The 125 kg main motor of a saw stands on a 5 mm plate and slides 70 mm to tension its belt. Its four M12 bolts pass down through slots, 13.5 mm wide, which run in the sliding direction. We need something for them to screw into that can be tightened from above: once the machine is built, nobody can get a spanner underneath.

The bolts form two pairs. Within a pair they are 254 mm apart, square to the sliding direction, and both move together. They reach 17.5 mm below the plate's underside. At the end of the slide a wall comes within 27 mm of the bolts' line, with a 5 mm radius in its upper corner. There are 39 mm free below the plate.

The belt pulls with 4.2 kN along the slide, 179 mm outside the bolts at one end of the two pairs. Damp, with some grit. We build 240 such pairs a year.

Two loose nuts would turn with their bolts. One bar across a pair can't turn, because each bolt stops it from following the other, and it slides along with the motor.

I saw it from 30 x 15 mm S235 flat bar, 290 mm long, and tap two M12 holes 254 mm apart. That leaves 18 mm beyond each hole's centre. The slots cross the bar, so it bears on 11 mm of plate beyond each slot, and on more at the slot's inner side. At 30 mm wide it still passes the wall with 12 mm to spare.

The thread is 15 mm deep, 1.25 diameters, and the bolts fill all of it. Because the belt pulls outside the bolts, the two nearest it must hold 4.2 x (254 + 179) / 254 = 7.2 kN. By friction at 0.15 that takes 48 kN of clamping from the two together, or 24 kN each. M12 bolts of class 8.8 manage it: tightened to 80 N m, they clamp with some 33 kN each. The bar is loose and never welded, so it is zinc-plated and not painted.

CAD program (CadQuery, mm):

```python
"""Nut bar."""

import cadquery as cq

FEET_B = 254
NUT_BAR = (30, 290, 15)


def drilled_bar(width, length, t, hole, ys):
    return (
        cq.Workplane("XY")
        .rect(width, length)
        .extrude(t)
        .faces(">Z")
        .workplane(origin=(0, 0, t))
        .pushPoints([(0, y) for y in ys])
        .hole(hole)
    )


result = drilled_bar(*NUT_BAR, 12, (-FEET_B / 2, FEET_B / 2))
```
